Left-handed propeller for a ducted thruster that runs both ways.

Datum: rear face of the rotor, z forward. The rotor is 41 mm across and reaches to z = 36; fixed parts begin at z = 38. Its rear face has two M3 threads 11.5 mm either side of the axis, and two 6 mm flushing holes at 13.5 mm on the other diameter, which must stay open to the sea. The shaft's end and its clip, 9 mm across, stand out 2.5 mm behind. The duct's throat has a radius of 47 mm from z = 30 to z = -28; behind that there is room.

The motor gives 0.6 N m, 1.0 N m at peak, at up to 3,600 rpm. We want about 115 N at a standstill and a vehicle speed of 4 knots. Four per vehicle, 160 a year.

It must work nearly as well astern, so the four blades have symmetrical sections. They end at 46 mm, 1 mm inside the duct. A pitch of 115 mm should load the motor to about 1 N m near 3,200 rpm at 4 knots; that is an estimate to be tested in a tank.

The hub slips over the rotor with 0.2 mm all round and a 1.6 mm wall, so the blades can stand round the motor and not behind it. Two M3 screws hold it through a 4 mm floor. A hollow clears the shaft's clip, two 4 mm holes keep the flushing open, and a tail cone closes the flow behind.

Each blade carries 29 N at about 13 mm from the hub. With some 3.8 mm of thickness at the root that is roughly 10 MPa, well below what PA12 bears. Twisted blades on a thin hub would need a costly mould, and a second for the other hand. Powder printing needs neither.

CAD program (build123d, mm):

```python
"""Propeller left. Here z = 0 is the duct's inlet end, z forward; the rotor's rear face, the brief's datum, lies at z = -72.1."""

import math
from functools import cache
from build123d import *

CLEAR = {2: 2.4, 2.5: 2.9, 3: 3.4, 4: 4.5, 5: 5.5, 6: 6.6, 8: 9}
DOWN = (0, 0, -1)
SIDES = (-1, 1)
DUCT_L = 100
POST_END = -58
BUSH_FLANGE_T = 4
RUNNER_T = 2
ROTOR_FLUSH_R = 13.5
ROTOR_T = 6
ROTOR_SPIGOT_L = 2
END_PLAY = 0.1
CLIP_ROOM_D = 10.5
CLIP_ROOM_L = 3.5
HUB_R, HUB_BORE, HUB_FRONT, TAIL_TIP, TAIL_WAIST, PROP_SCREW_R, PROP_SEAT = 22.3, 41.4, -36, -108, (15.5, -91), 11.5, 4
BLADES, BLADE_Z, BLADE_R, BLADE_PITCH, BLADE_EDGE = 4, -53, 46, 115, 0.9
BLADE_SECTIONS = [(16, 24, 4.4), (31, 37, 3), (47.5, 44, 1.8)]  # radius, chord, thickness
RUNNER_FACE = POST_END - BUSH_FLANGE_T - END_PLAY
ROTOR_FACE = RUNNER_FACE - RUNNER_T
ROTOR_BACK = ROTOR_FACE - ROTOR_SPIGOT_L - ROTOR_T


def facing(at, way):
    return Location(Plane(origin=at, z_dir=way))


BASE = (Align.CENTER, Align.CENTER, Align.MIN)
TOP = (Align.CENTER, Align.CENTER, Align.MAX)
PROP_SCREWS = [(0, s * PROP_SCREW_R) for s in SIDES]


@cache
def make_propeller_right():
    with BuildPart() as blade:
        for radius, chord, thick in BLADE_SECTIONS:
            with BuildSketch(Plane.YZ.offset(radius)):
                with BuildLine(Pos(0, BLADE_Z) * Rot(Z=math.degrees(math.atan(BLADE_PITCH / (2 * math.pi * radius))))):
                    for s in SIDES:
                        Line((s * chord / 2, -BLADE_EDGE / 2), (s * chord / 2, BLADE_EDGE / 2))
                        ThreePointArc((-chord / 2, s * BLADE_EDGE / 2), (0, s * thick / 2), (chord / 2, s * BLADE_EDGE / 2))
                make_face()
        loft()
        Cylinder(BLADE_R, 2 * DUCT_L, rotation=(0, 0, 180), mode=Mode.INTERSECT)
    with BuildPart() as propeller:
        with BuildSketch(Plane.XZ):
            with BuildLine():
                Polyline((1, TAIL_TIP), (0, TAIL_TIP), (0, HUB_FRONT), (HUB_R, HUB_FRONT), (HUB_R, ROTOR_BACK))
                ThreePointArc((HUB_R, ROTOR_BACK), TAIL_WAIST, (1, TAIL_TIP))
            make_face()
        revolve(axis=Axis.Z)
        with PolarLocations(0, BLADES, start_angle=45):
            add(blade.part)
        with Locations((0, 0, ROTOR_BACK)):
            Cylinder(HUB_BORE / 2, DUCT_L, align=BASE, mode=Mode.SUBTRACT)
            Cylinder(CLIP_ROOM_D / 2, CLIP_ROOM_L, align=TOP, mode=Mode.SUBTRACT)
        with Locations([facing((x, y, TAIL_TIP), DOWN) for x, y in PROP_SCREWS]):
            CounterBoreHole(CLEAR[3] / 2, 3.1, ROTOR_BACK - PROP_SEAT - TAIL_TIP)
        with Locations([(s * ROTOR_FLUSH_R, 0) for s in SIDES]):
            Hole(2)
    return propeller.part


result = mirror(make_propeller_right(), Plane.XZ)
```
